Twelve equal 30° sectors, each wound singly and then closed into a ring, make the stator of a small eight-pole servo motor. This part is one sheet of a sector's magnetic core, which is 40 mm long, the last four sheets at each end being another part with a narrower tooth; at 864 sheets a motor, 43.2 million are needed a year.

Measured from the motor's axis, the rotor is 31.2 mm in diameter, and a frame with a 54.91 mm bore is shrunk round the ring. Each side of the coil is up to 2.6 mm thick and 6.9 mm long radially, thinner toward the axis, with 0.175 mm of film under it. A fixture key 1.4 mm wide aligns one sector from outside. The field alternates at up to 333 Hz, and at peak torque a tooth is pushed sideways with 20 N.

At this volume a progressive die is the only sensible route, and 0.5 mm M400-50A suits 333 Hz. The outside is 55 mm, which gives the frame its shrink fit, and the bore is 32 mm, for a 0.4 mm gap.

The tooth is 4.2 mm wide. Its flux splits both ways in the yoke, but evenly only at the tooth's own peak; over a cycle of the three phases the yoke between two teeth carries up to 1/√3 of a tooth's peak flux, so the yoke needs about 2.4 mm and has 2.65 at its thinnest, by the joints. The straight flank from 16.8 to 24 mm takes the coil's length. The 6.4 mm shoe, its corners rounded, leaves slot openings of 2.1 mm.

A 0.6 mm radius tongue on one edge enters a groove with 0.02 mm more radius on the next sector, so the ring closes in line before the frame goes on. Two half-sheared dimples, 1 mm across and 0.25 mm high, lock the sheets together in the die. A 0.7 mm radius groove outside takes the key.

CAD program (CadQuery, mm):

```python
"""Stator lamination."""

import math
import cadquery as cq

TEETH = 12
STATOR_OD, STATOR_BORE = 55, 32
SHEET = 0.5
TOOTH_W, YOKE_Y, ROOT_R = 4.2, 24, 0.4
SHOE_W, SHOE_Y, NECK_Y = 6.4, 16.3, 16.8
TONGUE_R, TONGUE_AT, TONGUE_PLAY = 0.6, 26.2, 0.02
DIMPLE_D, DIMPLE_H = 1, 0.25  # half-sheared; they lock the sheets into a stack in the die
TOOTH_DIMPLES = [(0, 19.5), (0, 25)]
KEY_GROOVE_R = 0.7  # the fixture's key lines one up with the frame's notch


def polar(radius, angle):
    return radius * math.cos(math.radians(angle)), radius * math.sin(math.radians(angle))


# Tooth and yoke
half, flank, tip = 180 / TEETH, TOOTH_W / 2, SHOE_W / 2
side = [(tip, STATOR_BORE / 2 - 1), (tip, SHOE_Y), (flank, NECK_Y), (flank, YOKE_Y),
        (YOKE_Y * math.tan(math.radians(half)), YOKE_Y), polar(STATOR_OD, 90 - half)]
ring = cq.Workplane("XY").circle(STATOR_OD / 2).circle(STATOR_BORE / 2).extrude(SHEET)

lamination = (
    cq.Workplane("XY")
    .polyline(side + [(-x, y) for x, y in reversed(side)])
    .close()
    .extrude(SHEET)
    .edges("|Z")
    .filter(lambda e: abs(abs(e.Center().x) - flank) < 0.01 and e.Center().y > SHOE_Y)
    .fillet(ROOT_R)
    .intersect(ring)
    .edges("|Z")
    .filter(lambda e: abs(abs(e.Center().x) - tip) < 0.01 and e.Center().y < NECK_Y)
    .fillet(SHEET / 2)
)

tongue = cq.Workplane("XY").pushPoints([polar(TONGUE_AT, 90 + half)]).circle(TONGUE_R).extrude(SHEET)
socket = (
    cq.Workplane("XY")
    .pushPoints([polar(TONGUE_AT, 90 - half)])
    .circle(TONGUE_R + TONGUE_PLAY)
    .extrude(SHEET)
)
key_groove = cq.Workplane("XY").center(0, STATOR_OD / 2).circle(KEY_GROOVE_R).extrude(SHEET)
lamination = lamination.union(tongue).cut(socket).cut(key_groove)

dimples = cq.Workplane("XY").pushPoints(TOOTH_DIMPLES).circle(DIMPLE_D / 2).extrude(DIMPLE_H)
lamination = lamination.union(dimples.translate((0, 0, SHEET))).cut(dimples)

result = lamination
```
